A quarter-turn stud locks one rear corner of a drone's plastic cover to a keeper on the tail. This block guides the stud and belongs to the cover. Origin: the stud's axis where it meets the keeper's flat face, z along the axis, which is also the way the cover lifts off.

The cover is a doubly curved skin, 1.2 mm thick, which crosses the axis roughly square at z = 26.1 to 27.3, with a 19 mm hole for the block. The keeper's face is 26 mm fore and aft and 34 across, from 13 inboard of the axis to 21 outboard. The stud has a 6 mm shank and an 18 mm head with its underside at z = 30.8. A coil spring, 9.4 across and 11.5 long as fitted, pushes the head up with 19 N. To unlock, the head must go down by 1.5 mm but not much further, even under a hard thumb. 50 a year, used daily in rain.

A thumb's force must reach the keeper and not bend a 1.2 mm skin. The block is therefore a post that stands on the keeper, 22 mm across under the cover. It continues as an 18 mm spigot through the 19 mm hole up to z = 29. The head then has 1.8 mm to travel before it lands on the spigot: enough for the 1.5 it needs, with a firm stop after that.

The shank runs in a 6.6 mm bore. Above it a 10 mm pocket, 9.7 deep, takes the spring, which stands out by the same 1.8 mm to meet the head.

A pad 40 mm across and 2.75 thick spreads the pull over the skin. Its face copies the cover's inside less 0.1 mm for glue. It can't set the axis, for the cover bows only 0.2 mm across the pad, and the spigot has 0.5 mm of play all round in its hole. The keeper must set it: the block is first locked there by its stud, with the high side of its pad toward the drone's middle and a little forward. Then the cover is lowered over the head on to the glued pad, and pressed down until the glue has set. That curved face is why I sinter it in PA12: it costs nothing extra there.

The part in build123d (millimetres):

```python
"""Left latch block, in the aircraft's coordinates: the brief's origin lies at (-185, 236, 262), and its z leans 30 degrees from the upright toward +y, the rear."""

import functools
import math
from build123d import *

SHELL_WALL, GLUE = 1.2, 0.1
COVER_ROWS = {  # y and z of the outer face at each distance from the middle, from the front seam backward
    0: ((-373, 381), (-363, 394), (-338, 403), (-285, 406), (-200, 401), (-110, 392), (-30, 383), (55, 371), (150, 347), (215, 316), (290, 272), (360, 228), (420, 188)),
    40: ((-368, 375), (-358, 388), (-333, 398), (-282, 402), (-200, 398), (-110, 390), (-30, 382), (55, 370), (150, 346), (215, 315), (290, 271), (358, 228), (417, 190)),
    100: ((-349, 355), (-339, 368), (-315, 378), (-270, 383), (-200, 384), (-110, 381), (-30, 375), (55, 366), (150, 343), (215, 312), (290, 268), (352, 230), (405, 197)),
    180: ((-321, 320), (-312, 332), (-292, 343), (-255, 351), (-195, 360), (-112, 366), (-30, 363), (55, 357), (150, 340), (215, 307), (288, 263), (340, 232), (380, 208)),
    240: ((-302, 291), (-294, 302), (-277, 311), (-245, 317), (-190, 322), (-110, 330), (-25, 340), (60, 341), (155, 333), (218, 298), (280, 260), (324, 237), (357, 218)),
    300: ((-287, 265), (-279, 274), (-264, 281), (-235, 285), (-185, 289), (-105, 300), (-20, 331), (60, 337), (155, 327), (218, 287), (272, 256), (308, 243), (335, 228)),
    320: ((-283, 258), (-276, 266), (-262, 272), (-232, 276), (-183, 279), (-105, 288), (-20, 319), (60, 328), (153, 315), (216, 276), (270, 253), (304, 243), (328, 231)),
    350: ((-278, 249), (-271, 255), (-258, 259), (-228, 261), (-180, 263), (-105, 268), (-20, 285), (60, 290), (150, 282), (212, 260), (266, 248), (299, 243), (321, 235)),
    366: ((-275, 245), (-269, 249), (-256, 252), (-226, 253), (-180, 254), (-105, 256), (-20, 264), (60, 267), (150, 263), (212, 251), (264, 246), (296, 243), (317, 238)),
    382: ((-273, 241), (-267, 244), (-254, 245), (-224, 245), (-180, 245), (-105, 245), (-20, 245), (60, 245), (150, 245), (212, 245), (262, 244), (294, 243), (314, 240))}
NOSE_ROWS = {
    0: ((-370, 379), (-356, 350), (-339, 319), (-316, 279), (-307, 265), (-298, 252), (-282, 229), (-262, 204), (-232, 173), (-198, 151)),
    40: ((-365, 373), (-352, 345), (-335, 315), (-312, 279), (-306, 265), (-300, 251), (-284, 229), (-262, 204), (-232, 174), (-199, 152)),
    100: ((-346, 353), (-333, 327), (-318, 302), (-301, 274), (-303, 261), (-306, 247), (-290, 226), (-264, 203), (-235, 179), (-205, 162)),
    180: ((-318, 318), (-308, 301), (-298, 285), (-290, 269), (-298, 255), (-306, 241), (-295, 222), (-271, 206), (-246, 195), (-221, 188)),
    240: ((-299, 289), (-293, 282), (-288, 274), (-285, 264), (-293, 251), (-300, 236), (-292, 218), (-272, 206), (-252, 200), (-232, 197)),
    300: ((-284, 263), (-284, 259), (-284, 255), (-286, 250), (-290, 242), (-292, 230), (-286, 216), (-272, 206), (-256, 200), (-240, 197)),
    350: ((-275, 247), (-276, 244), (-277, 241), (-279, 237), (-281, 232), (-282, 224), (-278, 213), (-269, 205), (-258, 200), (-246, 197)),
    382: ((-270, 239), (-271, 237), (-272, 235), (-273, 232), (-274, 228), (-275, 221), (-272, 212), (-266, 205), (-258, 201), (-249, 198))}
TAIL_ROWS = {  # from the rear seam down to the lip
    0: ((417, 186), (395, 160), (360, 128), (315, 98), (262, 75), (205, 62)),
    40: ((414, 188), (393, 163), (359, 132), (315, 103), (262, 81), (205, 68)),
    100: ((402, 195), (383, 175), (353, 151), (313, 128), (262, 111), (208, 102)),
    180: ((377, 206), (363, 195), (342, 185), (310, 177), (268, 173), (222, 172)),
    240: ((354, 216), (346, 207), (333, 199), (309, 194), (279, 192), (247, 192)),
    300: ((332, 226), (329, 216), (321, 206), (305, 199), (285, 197), (262, 197)),
    382: ((312, 237), (313, 228), (311, 215), (303, 204), (290, 200), (272, 200))}
SHELLS = {"cover": (COVER_ROWS, -8), "nose": (NOSE_ROWS, 114), "tail": (TAIL_ROWS, -130)}  # rows, and the tilt of the forming plane about x
PAD_T = 3
LIFT_LEAN = 30
LIFT_WAY = Vector(0, math.sin(math.radians(LIFT_LEAN)), math.cos(math.radians(LIFT_LEAN)))
LATCH_PAD_D = 40
LATCH_AT = (185, 236, 262)
LATCH_H = 29
LATCH_SPIGOT = 18
STUD_D = 6
STUD_GAP = 1.8
STUD_PLAY = 0.3
LATCH_SPRING_D = 9.4
LATCH_SPRING_L = 11.5
SIDES = (-1, 1)
LOW = (Align.CENTER, Align.CENTER, Align.MIN)
X = Vector(1, 0, 0)
Z = Vector(0, 0, 1)


def facing(point, way, toward=None):
    """A place at the point whose z is the way given, and whose x is toward."""
    return Plane(origin=point, z_dir=way, x_dir=toward).location


def shell_plane(name):
    return Plane.XY.rotated((SHELLS[name][1], 0, 0))


def faired(knots, values, spots):
    """Values at the spots, on a smooth curve through the knots that never overshoots them."""
    steps = [b - a for a, b in zip(knots, knots[1:])]
    rates = [(b - a) / h for a, b, h in zip(values, values[1:], steps)]
    slopes = [rates[0], *(2 * p * q / (p + q) if p * q > 0 else 0 for p, q in zip(rates, rates[1:])), rates[-1]]
    out = []
    for s in spots:
        k = max(i for i in range(len(steps)) if knots[i] <= s or i == 0)
        t, h = (s - knots[k]) / steps[k], steps[k]
        out.append((1 + 2 * t) * (1 - t) ** 2 * values[k] + t * (1 - t) ** 2 * h * slopes[k] + t * t * (3 - 2 * t) * values[k + 1] + t * t * (t - 1) * h * slopes[k + 1])
    return out


SKIN_STATIONS, SKIN_POINTS = 65, 37
SKIN_SPOTS = [t - math.sin(2 * math.pi * t) / 8 for t in (j / (SKIN_POINTS - 1) for j in range(SKIN_POINTS))]  # closer toward the rims


@functools.cache
def skin_net(name, depth=0):
    """A shell's sections at even steps across x, depth under its outer face, in the coordinates of its forming plane."""
    if depth:
        net, near = skin_net(name), lambda items, k: (items[max(k - 1, 0)], items[min(k + 1, len(items) - 1)])
        normal = lambda i, j: (near(net, i)[1][j] - near(net, i)[0][j]).cross(near(net[i], j)[1] - near(net[i], j)[0]).normalized()
        return [[p - Z * depth / abs(normal(i, j).Z) for j, p in enumerate(row)] for i, row in enumerate(net)]
    rows, plane = SHELLS[name][0], shell_plane(name)
    knots = sorted({side * x for x in rows for side in SIDES})
    xs = [knots[0] + (knots[-1] - knots[0]) * i / (SKIN_STATIONS - 1) for i in range(SKIN_STATIONS)]
    lines = [[faired(knots, [rows[abs(x)][j][k] for x in knots], xs) for k in (0, 1)] for j in range(len(rows[0]))]
    curves = [Edge.make_spline([plane.to_local_coords(Vector(x, y[i], z[i])) for y, z in lines]) for i, x in enumerate(xs)]
    return [[curve.position_at(s) for s in SKIN_SPOTS] for curve in curves]


def between(outer, inner):
    """The sections that two nets enclose."""
    return [Face(Wire([Edge.make_spline(a, parameters=SKIN_SPOTS), Edge.make_line(a[-1], b[-1]), Edge.make_spline(b, parameters=SKIN_SPOTS), Edge.make_line(b[0], a[0])])) for a, b in zip(outer, inner)]


@functools.cache
def under_skin(name):
    """The room inside a shell, less the glue line, in the aircraft's coordinates."""
    net = skin_net(name, SHELL_WALL + GLUE)
    with BuildPart() as room:
        loft(between(net, [[p - Z * 250 for p in row] for row in net]))
    return shell_plane(name).location * room.part


def glued_bracket(name, pad, body):
    """A pad that follows the inside of a shell, and the body that grows from it."""
    room, sunk = under_skin(name), lambda depth: Pos(shell_plane(name).z_dir * -depth)
    with BuildPart() as bracket:
        add(pad)
        add(sunk(PAD_T) * room, mode=Mode.SUBTRACT)
        add(body)
        add(room, mode=Mode.INTERSECT)
    return bracket.part


LATCH_PLACES = [facing((side * LATCH_AT[0], *LATCH_AT[1:]), LIFT_WAY, X) for side in SIDES]


@functools.cache
def latch_block():
    place = LATCH_PLACES[1]
    with BuildPart() as pad:
        with Locations(place * Pos(0, 0, 10)):
            Cylinder(LATCH_PAD_D / 2, LATCH_H, align=LOW)
    with BuildPart() as barrel:
        with Locations(place):
            Cylinder(LATCH_SPIGOT / 2 + 2, LATCH_H + 10, align=LOW)
    with BuildPart() as block:
        add(glued_bracket("cover", pad.part, barrel.part))
        with Locations(place):
            Cylinder(LATCH_SPIGOT / 2, LATCH_H, align=LOW)
        with Locations(place * Pos(0, 0, LATCH_H)):
            CounterBoreHole(STUD_D / 2 + STUD_PLAY, LATCH_SPRING_D / 2 + STUD_PLAY, LATCH_SPRING_L - STUD_GAP, LATCH_H)
    return block.part


side = -1
shape = latch_block()
side = side

with BuildPart() as piece:
    add(shape if side > 0 else shape.mirror(Plane.YZ))

result = piece.part
```
